Job: a clear pressure tube for the battery of an underwater vehicle, opened by hand whenever the pack is changed.

Distances run from each end face. The pack is 75.6 mm across. A flange closes each end, its shoulders 298 mm apart. From the shoulder, its collar is 80.75 mm across for 7.5 mm, with a groove all round, 2 mm wide and 0.9 mm deep, at 5 mm; a 1.6 mm nylon cord must lie half in that groove and half in the tube, and be threaded and pulled from outside. Behind the collar the spigot is 77.75 mm, to 27 mm. Its two O-rings, at 15.5 and 22 mm, stand 79.4 mm across and seal in a 78 mm bore.

A clamp lined for 88.9 mm grips the middle. Outside pressure is 1 MPa, in salt or pool water. Ten a year.

Stock cast acrylic, 88.9 x 76.2 mm, suits the clamp, but it leaves the pack only 0.6 mm. I bore it right through to 76.6 mm for 1 mm of play.

The cord's groove must not cut the O-rings on their way in. It therefore lies in a counterbore 81 mm across and 8.5 mm deep, which the 79.4 mm rings pass untouched. A 4 mm lead-in then takes them into an unbroken 78 mm seat. A 2.5 mm slot, milled along a tangent, lets the cord in.

The wall is only 2.95 mm at the groove, but this lies outside the seals, so it sees no pressure difference. It does carry the flange's end push: 4.8 kN on about 740 mm², allowing for the slot, is 6.5 MPa. Between the seals the 6.15 mm wall collapses at about 3.4 MPa, with a modulus of 3 GPa.

The model, in CadQuery:

```python
"""Battery tube. Bored right through; each locking cord runs into its groove by a slot along a tangent."""

import cadquery as cq

PACK = dict(od=88.9, bore=76.6, seat=78, length=298, spigot=27)
LOCK_Z = 5
LOCK_W = 2
LOCK_DEPTH = 1
LOCK_SLOT = 2.5
LOCK_TAIL = 28
LOCK_BORE, LOCK_BORE_L, LOCK_LEAD_IN = 81, 8.5, 4  # the cord's groove lies in a counterbore that the O-rings (79.4 across) pass untouched


def tube_bore(series):
    """Each end is bored to a seat for the O-rings, with a lead-in. In the battery tube the lead-in lies behind the locking cord's counterbore."""
    seat, spigot, wide = series["seat"] / 2, series["spigot"], LOCK_BORE / 2
    mouth = [(wide + 0.5, 0), (wide, 0.5), (wide, LOCK_BORE_L), (seat, LOCK_BORE_L + LOCK_LEAD_IN)]
    end = [*mouth, (seat, spigot + 1), (series["bore"] / 2, spigot + 2)]
    return [(r, series["length"] - z) for r, z in end] + end[::-1]


def pressure_tube(series):
    corners = [*tube_bore(series), (series["od"] / 2, 0), (series["od"] / 2, series["length"])]
    return cq.Workplane("XZ").polyline(corners).close().revolve(360, (0, 0), (0, 1))


LOCK_R, LOCK_PLACES = LOCK_BORE / 2, (LOCK_Z, PACK["length"] - LOCK_Z)


def ring_groove(radii, z, width):
    return cq.Workplane("XY", origin=(0, 0, z - width / 2)).circle(radii[1]).circle(radii[0]).extrude(width)


part = pressure_tube(PACK)
for z in LOCK_PLACES:
    part = part.cut(ring_groove((LOCK_R - LOCK_DEPTH, LOCK_R + LOCK_DEPTH), z, LOCK_W))

slots = (
    cq.Workplane("YZ", origin=(LOCK_R - LOCK_DEPTH, 0, 0))
    .pushPoints([(LOCK_TAIL / 2, z) for z in LOCK_PLACES])
    .slot2D(LOCK_TAIL + LOCK_SLOT, LOCK_SLOT)
    .extrude(PACK["od"] / 2)
)

result = part.cut(slots)
```
